The body round the motor of a positioner strut; it passes on 500 N of push or pull. Datum: its lower end, z upwards, +x the cable side.

- Lower flange, 51 mm square, at z = 0; upper flange, the same, at z = 61. Both take M4 screws at ±21.5 mm.
- Motor 42.3 mm square, corners within Ø53.6, z = 7 to 41.
- Bearing block above it, 42.8 mm across flats, with a rim Ø46.9 from z = 58 to 61. The upper flange must clamp this rim, not the housing.
- On the +x face: a circuit board (M2 at y = ±7.5, z = 8.5) and a cover (M2.5 at y = ±9, z = 33.5).
- Motor leads come out to +x at the lower end. A 0.6 mm ribbon runs down inside at y = 5.
- A sensor board inside is adjusted from +x at z = 46, 50.5 and 55; these accesses are closed afterwards.
- 120 a year, indoors.

At 120 a year I mill this from 6061-T6 rather than pay for an extrusion die. The cavity is 43 mm square, which leaves the motor 0.35 mm a side and a 4 mm wall. Its corners are cut back to Ø54.3 and rounded to 4.2 mm, so an 8 mm cutter can work from both ends.

The length is 60.7 mm and the upper recess Ø47 × 2.7 mm. The block's 3 mm rim then stands 0.3 mm proud, and the upper flange can only bear on the block.

Both ends have M4 threads 10 mm deep. On the +x face a slot 16 mm wide and 5 mm deep, open at the lower end, lets the leads be laid in sideways, and there is a 16 mm square window behind the circuit board. A groove 1.2 mm deep takes the ribbon. Three M3 holes give access to the sensor board and take set screws as plugs.

The other three faces have relief pockets 1.5 mm deep between crossed ribs, with 2.5 mm of wall left.

The model, in CadQuery:

```python
"""Motor housing. The lower end lies at z = 47 here, so take 47 off each z for the brief's heights."""

import math
import cadquery as cq

BOX, BOX_R, BOX_BOLT = 51, 2.5, 21.5
BOX_Z = (47, 108)
BLOCK_NIP = 0.3  # the bearing block stands proud of the housing, so that the upper flange bears on it alone; the upper flange's screws are tightened crosswise to 1.2 N m
HOUSING_Z = (BOX_Z[0], BOX_Z[1] - BLOCK_NIP)
RELIEF_W, RELIEF_L, RELIEF_RIB, RELIEF_DEPTH, RELIEF_R = 41, 51, 3, 1.5, 1.7
CAVITY, CAVITY_D, CAVITY_R, BOX_BOLT_DEPTH = 43, 54.3, 4.2, 10
COVER_M = 2.5
COVER_SCREW = (9, 80.5)
BLOCK_FLANGE_D = 47
BLOCK_FLANGE_T = 3
BOARD_M = 2
LIMIT_SCREW_Z = (93, 102)
LIMIT_EYE_Z = sum(LIMIT_SCREW_Z) / 2
ACCESS_M = 3
ACCESS_Z = (LIMIT_SCREW_Z[0], LIMIT_EYE_Z, LIMIT_SCREW_Z[1])
LEAD_WINDOW, LEAD_WINDOW_Z, LEAD_SLOT, LEAD_GROOVE = (16, 16), 66.5, (16, 5), (8, 1.2)
LEAD_Y = 5
STRUT_BOARD_Z = 64
STRUT_BOARD_HOLE = (7.5, -8.5)
TAP_DRILL = {2: 1.6, 2.5: 2.05, 3: 2.5, 4: 3.3, 5: 4.2, 6: 5}


def tapped(points, m, depth):
    """Blind tapped holes at the workplane's points: the thread, and the tap drill's run-out below it."""
    thread = points.circle(m / 2).extrude(-depth)
    drill = points.circle(TAP_DRILL[m] / 2).extrude(-(depth + m / 2))
    return thread.union(drill)


def relief_pockets():
    """The four triangles that leave an X on a housing face."""
    angle = math.degrees(math.atan2(RELIEF_L, RELIEF_W))
    return (
        cq.Sketch()
        .rect(RELIEF_W, RELIEF_L)
        .rect(2 * RELIEF_L, RELIEF_RIB, angle=angle, mode="s")
        .rect(2 * RELIEF_L, RELIEF_RIB, angle=-angle, mode="s")
        .vertices()
        .fillet(RELIEF_R)
    )


def motor_cavity():
    return (
        cq.Sketch()
        .rect(CAVITY, CAVITY)
        .circle(CAVITY_D / 2, mode="i")
        .vertices()
        .fillet(CAVITY_R)
    )


def lead_openings():
    """The window behind the circuit board, and the slot that the leads are laid in from the open end, as (y, z) on the +x face."""
    return (
        cq.Sketch()
        .push([(0, LEAD_WINDOW_Z)])
        .rect(*LEAD_WINDOW)
        .reset()
        .push([(0, BOX_Z[0])])
        .rect(LEAD_SLOT[0], 2 * LEAD_SLOT[1])
        .reset()
        .vertices()
        .fillet(2)
    )


def strut_board_holes():
    return [(s * STRUT_BOARD_HOLE[0], STRUT_BOARD_Z + STRUT_BOARD_HOLE[1]) for s in (-1, 1)]


low, high = HOUSING_Z
bottom = cq.Workplane("XY", origin=(0, 0, low))
top = cq.Workplane("XY", origin=(0, 0, high))
underside = cq.Workplane(cq.Plane(origin=(0, 0, low), xDir=(1, 0, 0), normal=(0, 0, -1)))
side = cq.Workplane("YZ", origin=(BOX / 2, 0, 0))

housing = bottom.rect(BOX, BOX).extrude(high - low).edges("|Z").fillet(BOX_R)
housing = housing.cut(bottom.placeSketch(motor_cavity()).extrude(high - low))

relief = (
    cq.Workplane("YZ", origin=(BOX / 2, 0, (low + high) / 2))
    .placeSketch(relief_pockets())
    .extrude(-RELIEF_DEPTH)
)
for angle in (90, 180, 270):
    housing = housing.cut(relief.rotate((0, 0, 0), (0, 0, 1), angle))

housing = housing.cut(top.circle(BLOCK_FLANGE_D / 2).extrude(-(BLOCK_FLANGE_T - BLOCK_NIP)))
for end in (top, underside):
    housing = housing.cut(tapped(end.rarray(2 * BOX_BOLT, 2 * BOX_BOLT, 2, 2), 4, BOX_BOLT_DEPTH))

housing = housing.cut(side.placeSketch(lead_openings()).extrude(-6))

# groove for the sensor board's ribbon
groove = (
    top.center(CAVITY / 2 + LEAD_GROOVE[1] - LEAD_GROOVE[0] / 2, LEAD_Y)
    .circle(LEAD_GROOVE[0] / 2)
    .extrude(low - high)
)
housing = housing.cut(groove)

for m, points in (
    (COVER_M, [(s * COVER_SCREW[0], COVER_SCREW[1]) for s in (-1, 1)]),
    (BOARD_M, strut_board_holes()),
    (ACCESS_M, [(0, z) for z in ACCESS_Z]),
):
    housing = housing.cut(side.pushPoints(points).circle(m / 2).extrude(-6))

result = housing
```
